Each arm of the spraying drone ends in a white position lamp. Your part covers it, lets the light out ahead and to the sides, and keeps the lamp board in its place.

Take the end face of the motor mount as datum. The mount is a ring, 35.0 mm inside and 39.5 mm outside, with a 1.6 mm slit along its underside. The arm tube, 34.925 mm across, ends 8 mm inside it, and the mount is pinched onto the tube before your part goes in. A round lamp board, 34.7 mm across and 1.6 mm thick, lies against the tube's end with its LEDs facing out; it has no fixing of its own. Stay within 25 mm outward of the datum: when the arms are folded, the lamp's end comes beside the next arm.

The lamp takes about 0.6 W. The cover meets sun, farm chemicals, a daily hose-down and the odd knock when the arms are folded. Make 1,600 a year, four for each aircraft.

A clear cup in polycarbonate passes the light and takes knocks that would crack a brittler plastic. Its resistance to the farm's chemicals has to be tested. Plain polycarbonate yellows and turns brittle in the sun, so order a UV-stabilised grade.

The board leaves 6.4 mm of the mount's bore free, so the cup has a spigot of exactly that length. When the flange seats on the mount's end, the spigot holds the board against the tube. A 1.6 mm board may be some 0.16 mm thicker or thinner, so the board is also bonded to the spigot's end; the adhesive there takes up the play of a thin board, and that under the flange the lift of a thick one. The spigot is 34.6 to 34.7 mm across, to leave a thin gap for adhesive. Pinched onto the tube, the mount's 35.0 mm bore closes to about 34.925 mm. A spigot sized for the open bore, 34.92 mm across at the flange, would lose the gap there, before any scatter of the moulding; this one leaves about 0.1 mm a side at the flange and 0.2 mm at the board. The adhesive must also fill the mount's slit there, to keep water off the board.

The flange is 38.2 mm, just inside the mount's outline. The cup stands 17 mm out from the mount, with a 7 mm round at its end, so light leaves obliquely to the sides as well as ahead. The board lies 6.4 mm deep in the mount, whose edge cuts off direct light from the board's middle at about 70 degrees from the arm's line. The four arms point 90 degrees apart, so their lamps still overlap all round.

Apart from the flange, walls run from about 1.4 to 2.1 mm, to fill and cool evenly. Inside and outside both taper, and the mould parts at the flange, away from the clear dome.

CAD program (FreeCAD, mm):

```python
"""Lamp lens. Its spigot holds the lamp board against the end of the tube."""

import math

import FreeCAD as App
import Part
from FreeCAD import Vector

MOTOR_R = 650
ARM_BORE = 35
OUTER_END = MOTOR_R + 22
MOUNT_X = (-62, 30)
LENS_H = 17
LAMP_BOARD_T = 1.6


def outline(points):
    """A closed outline; a third number rounds that corner."""
    corners = [Vector(p[0], 0, p[1]) for p in points]
    ends, arcs = [], {}
    for i, corner in enumerate(corners):
        if len(points[i]) < 3:
            ends.append((corner, corner))
            continue
        radius = points[i][2]
        back = (corners[i - 1] - corner).normalize()
        ahead = (corners[(i + 1) % len(corners)] - corner).normalize()
        half = back.getAngle(ahead) / 2
        start = corner + back * (radius / math.tan(half))
        end = corner + ahead * (radius / math.tan(half))
        middle = corner + (back + ahead).normalize() * (radius / math.sin(half) - radius)
        ends.append((start, end))
        arcs[i] = Part.Arc(start, middle, end).toShape()
    edges = []
    for i, (start, end) in enumerate(ends):
        edges.append(Part.makeLine(ends[i - 1][1], start))
        if i in arcs:
            edges.append(arcs[i])
    return Part.Face(Part.Wire(edges))


def turned(profile):
    return outline(profile).revolve(Vector(0, 0, 0), Vector(0, 0, 1), 360)


spigot, r = MOUNT_X[1] - (OUTER_END - MOTOR_R) - LAMP_BOARD_T, ARM_BORE / 2
# The spigot leaves a gap for adhesive in the bore, which closes to about 34.925 when the mount is pinched onto the tube
result = turned([(r - 1.6, -spigot), (r - 0.22, -spigot), (r - 0.14, 0), (r + 1.6, 0), (r + 1.55, 1.5), (r + 0.2, 3), (r - 0.4, LENS_H, 7), (0, LENS_H),
                 (0, LENS_H - 2), (r - 2.3, LENS_H - 2, 5)])

Part.show(result)
```
